A top-hung door closes the front of an inspection cabinet and carries a tinted window. Datum: the middle of the opening, 447 mm wide and 692 mm high, and the door's front face.

- Pivots: 8 mm bushes entering from both sides, 332 mm up and 11 mm behind the face.
- Window: clear view 312 x 514 mm with 45 mm corner radii, centred 12 mm up; its pane and frame hang on studs welded behind.
- Handle: two M6 screws at ±168 mm, 303 mm down.
- Switch magnet on the lower edge: two M3 screws at x -179 and -201 mm, 11 mm behind the face.
- Catches begin 20 mm behind the face. The seals, 6 mm of soft foam, begin at 18 mm, and the shut door squeezes them by a third.
- Two 120 N gas springs push on lugs welded behind; catches hold with about 60 N at the bottom.
- Light enough for one hand.

The window takes away more than half of the face, so what remains must get its stiffness from its edges. I fold 1.5 mm DC01 into a shallow tray: 442 x 687 mm, with flanges 20 mm deep on all four sides. That leaves a 2.5 mm gap all round and ends at the catches, 2 mm into the seals.

The flanges also do other work. The side ones carry the pivot bushes in 8.3 mm holes, so no hinge shows. The lower one takes the magnet's screws. Beside the window, 65 mm of face remains on each side, backed by a flange.

The blank is laser-cut with all its openings, then bent. The flanges stop 3.5 mm short of each corner, so that neighbouring bends do not tear. Sheet and flanges weigh about 2.2 kg. The plain back leaves room for the studs and lugs, which are welded on before coating.

CAD program (CadQuery, mm):

```python
"""Upper door, laid on its back: from the brief's datum, y points up the door and z out of its face, so UP looks to the door's front and FRONT to its lower edge.
The heights named _Z count from the floor."""

import cadquery as cq

WIDTH = 590
SKIN = 1.5
INSIDE = WIDTH / 2 - SKIN
DOOR_GAP, DOOR_T = 2.5, 20
JAMB = (70, 40, 3)
UPPER_X, UPPER_Z = INSIDE - JAMB[0], (952, 1644)  # the opening
PIVOT_Y = 11
UPPER_PIVOT_Z = 1630
BUSH_D = 8
WINDOW = (312, 514)
WINDOW_R = 45
WINDOW_Z = 1310
HANDLE_Z = 995
HANDLE_L = 368
HANDLE_FOOT = 32
HANDLE_SCREW_X = (HANDLE_L - HANDLE_FOOT) / 2
SWITCH_X = -190
SWITCH_PITCH = 22
CLEAR = {3: 3.4, 4: 4.5, 5: 5.5, 6: 6.6, 8: 9, 10: 11}
UP = (0, 0, 1)
RIGHT = (1, 0, 0)
FRONT = (0, -1, 0)


def both(size):
    return -size / 2, size / 2


def drill(body, d, spots, face, depth):
    """Holes into the face that looks that way."""
    for spot in spots:
        body = body.cut(cq.Workplane(cq.Plane(origin=spot, normal=face)).circle(d / 2).extrude(-depth))
    return body


def folded(across, along, depth, t, r):
    """A bent sheet with two flanges, its bends along y; r is the radius inside the bends."""
    outer = (
        cq.Workplane("XY")
        .rect(across, along)
        .extrude(-depth)
        .edges("|Y and >Z")
        .fillet(r + t)
    )
    inner = (
        cq.Workplane("XY", origin=(0, 0, -t))
        .rect(across - 2 * t, along + 2)
        .extrude(-depth)
        .edges("|Y and >Z")
        .fillet(r)
    )
    return outer.cut(inner)


def pan(w, h, depth, t):
    """A sheet with four flanges: its outer face lies on z = 0, the flanges point to -z."""
    relief = 2 * t + 0.5
    sides = folded(w, h - 2 * relief, depth, t, t)
    ends = folded(h, w - 2 * relief, depth, t, t).rotate((0, 0, 0), (0, 0, 1), 90)
    return sides.union(ends)


w, h, mid = 2 * (UPPER_X - DOOR_GAP), UPPER_Z[1] - UPPER_Z[0] - 2 * DOOR_GAP, sum(UPPER_Z) / 2
window = (
    cq.Workplane("XY", origin=(0, WINDOW_Z - mid, 0))
    .rect(*WINDOW)
    .extrude(-SKIN)
    .edges("|Z")
    .fillet(WINDOW_R)
)
door = pan(w, h, DOOR_T, SKIN).cut(window)
door = drill(door, CLEAR[6], [(x, HANDLE_Z - mid, 0) for x in (-HANDLE_SCREW_X, HANDLE_SCREW_X)], UP, SKIN)
door = drill(door, BUSH_D + 0.3, [(w / 2, UPPER_PIVOT_Z - mid, -PIVOT_Y)], RIGHT, w)
door = drill(door, CLEAR[3], [(SWITCH_X + s, -h / 2, -PIVOT_Y) for s in both(SWITCH_PITCH)], FRONT, SKIN)

result = door
```
